Design the front half of a therapy cart's body, the side that faces the bed. Heights are from the floor, y runs forward from the cart's middle. At y = 0 it meets the rear half, whose half width is 281 mm from 142 to 176 mm up, 255 at 275 and 211 at 802; a strip behind that joint reaches 12 mm into this half. At the foot it surrounds a barrel-shaped plate, 546 wide and reaching y = 295, between heights 146 and 154. Four ABS blocks screwed to this plate, and two to a second plate whose top is at height 740, are bonded to its inside and hold it. At the top it ends under a deck wall that leans 45°, whose inside passes through y = 185 at height 802. Warm air from an 80 mm fan must leave here. It meets knocks, oil and daily wiping, but carries no load. Yearly need: 200.

At 200 a year a large injection tool would not pay, so I thermoform ABS over one form and rout the edges and openings. The wall is drawn 4 mm thick, but the sheet must be thicker: with its two ends the form has about 0.82 m² over an opening of 0.32 m², so the sheet thins to about 0.4 of its thickness. A 10 mm sheet leaves about 4 mm on average, more on the front and less on the sides; a 4 mm sheet would leave only about 1.6 mm. The body is widest at the joint, and the sides start with 2° of draft, so the shell pulls off forward.

The foot reaches y = 303, which leaves 4 mm round the plate. Above the skirt the front leans back 7.5°. Carried straight up to 802 it would reach y = 202 and run through the deck's wall. From 754 upward it therefore draws back, by 32 mm at the top edge, and clears the wall by about 11 mm.

Eight slots of 160 × 7 mm lie between heights of about 600 and 715, where warm air collects. They open 89 cm², about twice the fan's bore. The edge stops 0.25 mm short of the joint plane.

The model, in build123d:

```python
"""Front shell."""

import functools
from math import atan2, cos, degrees, radians, sin, tan
from build123d import *

SHELL_WALL = 4
SHELL_GAP = 0.25  # each half's distance from the parting
SIDE_DRAFT = 2
SKIRT_Z = 142
REAR_FOOT = (-271, 275)  # y and z where the leaning rear face starts
LEAN = 7.5
REAR_TOP_Z, FRONT_TOP_Z = 872, 802  # under the deck
FRONT_KNEE = [(754, 0), (763, 2), (772, 7), (FRONT_TOP_Z, 32)]  # height, and how far the front draws back there
SKIRT_ROWS = [(SKIRT_Z, 281, 303, 234, 75), (176, 281, 303, 234, 75), (183, 280, 302, 233, 74), (REAR_FOOT[1], 255, -REAR_FOOT[0], 217, 62)]
BODY_TOP = (205, 186, 32)  # half width, half width at the corner, corner radius
RECESS_W, RECESS_H, RECESS_Y, RECESS_Z, RECESS_DRAFT = 82, 66, -261, 194, 7
RECESS_CORNER, RECESS_FLOOR_R, RECESS_RIM_R = 6, 3, 8
INLET_Z = 227
FITTING_X = 106
RATING_PLATE_X = 160
VENT_L, VENT_W, VENT_PITCH, VENT_ROWS, VENT_UP = 160, 7, 16, 8, 330  # front vents
REAR_FACE = Pos(0, *REAR_FOOT) * Rot(90 - LEAN, 0, 0)
FRONT_FACE = Rot(0, 0, 180) * REAR_FACE
(_z0, _, _d0, _, _), (_z1, _, _d1, _, _) = SKIRT_ROWS[2:4]
SKIRT_LEAN = degrees(atan2(_d0 - _d1, _z1 - _z0))
SKIRT_FACE = Pos(0, -_d0 + (INLET_Z - _z0) * tan(radians(SKIRT_LEAN)), INLET_Z) * Rot(90 - SKIRT_LEAN, 0, 0)
PORT, TRAP, RATING = (SKIRT_FACE * Pos(x, 0, 0) for x in (FITTING_X, -FITTING_X, RATING_PLATE_X))


def depth_at(z):
    return -REAR_FOOT[0] - (z - REAR_FOOT[1]) * tan(radians(LEAN))


def body_row(z, back=0.0):
    share = (z - REAR_FOOT[1]) / (REAR_TOP_Z - REAR_FOOT[1])
    _, width, _, corner, radius = SKIRT_ROWS[-1]
    width, corner, radius = (low + (high - low) * share for low, high in zip((width, corner, radius), BODY_TOP))
    return z, width, depth_at(z) - back, corner, radius


def body_plan(z, width, depth, corner, radius, inset=0.0, inset_ends=None):
    """The cart's barrel-shaped plan at one height."""
    width, corner, radius, depth = width - inset, corner - 0.8 * inset, radius - inset, depth - (inset if inset_ends is None else inset_ends)
    with BuildSketch(Plane.XY.offset(z)) as sketch:
        with BuildLine():
            for sy in (1, -1):
                for sx in (1, -1):
                    TangentArc((sx * width, 0), (sx * corner, sy * depth), tangent=(-sx * sin(radians(SIDE_DRAFT)), sy * cos(radians(SIDE_DRAFT))))
                Line((-corner, sy * depth), (corner, sy * depth))
        make_face()
        fillet([v for v in sketch.vertices() if abs(v.Y) > 1], radius)
    return sketch.sketch


def recess_shape(grow):
    """The pocket for the mains inlet, with draft all round."""
    with BuildPart() as pocket:
        for out in (0, 50):
            more = 2 * (grow * 0.9 + out * tan(radians(RECESS_DRAFT)))
            with BuildSketch(Plane.XZ.offset(out - RECESS_Y - grow)):
                with Locations((0, RECESS_Z + RECESS_H / 2)):
                    RectangleRounded(RECESS_W + more, RECESS_H + more, RECESS_CORNER + more / 2)
        loft(ruled=True)
        fillet(pocket.faces().sort_by(Axis.Y)[-1].edges(), RECESS_FLOOR_R + grow)
    return pocket.part


@functools.cache
def body_shape(rear, wall=0.0, past=0.0):
    """The rear or front half's outer body; with a wall, the room inside it, which runs past both open ends."""
    (z0, back0), (z1, back1) = FRONT_KNEE[-2:]
    upper = [(REAR_TOP_Z + past, 0)] if rear else [*FRONT_KNEE[:-1], (z1 + past, back1 + past * (back1 - back0) / (z1 - z0))]
    rows = SKIRT_ROWS + [body_row(z, back) for z, back in upper]
    rows[0] = (SKIRT_Z - past, *rows[0][1:])
    plans = []
    for row in rows:
        spans = [(a, b) for a, b in zip(rows, rows[1:]) if row in (a, b)]
        sides, ends = ([atan2(a[i] - b[i], b[0] - a[0]) for a, b in spans] for i in (1, 2))
        side, end = sum(sides) / len(spans), sum(ends) / len(spans)
        mitre = wall / cos(ends[0] - end)  # the wall keeps its thickness round each knee
        drop = mitre * sin(end) * (len(spans) - 1)
        plans.append(body_plan(row[0] - drop, *row[1:], wall / cos(side) - drop * tan(side), mitre / cos(end) - drop * tan(end)))
    with BuildPart() as body:
        loft(plans, ruled=True)
        if rear:
            add(recess_shape(wall), mode=Mode.SUBTRACT)
            skirt = min(body.faces(), key=lambda f: f.distance_to(PORT.position))
            fillet(skirt.inner_wires()[0].edges(), RECESS_RIM_R - wall)
    return body.part


def half_shell(rear):
    with BuildPart() as shell:
        add(body_shape(rear))
        add(body_shape(rear, SHELL_WALL, 1), mode=Mode.SUBTRACT)
        split(bisect_by=Plane.XZ.offset(SHELL_GAP if rear else -SHELL_GAP), keep=Keep.TOP if rear else Keep.BOTTOM)
    return shell.part


def vent_places():
    return [(0, VENT_UP + k * VENT_PITCH) for k in range(VENT_ROWS)]


with BuildPart() as shell:
    add(half_shell(False))
    with BuildSketch(Plane(FRONT_FACE)):
        with Locations(*vent_places()):
            SlotOverall(VENT_L, VENT_W)
    extrude(amount=SHELL_WALL + 1, both=True, mode=Mode.SUBTRACT)

result = shell.part
```
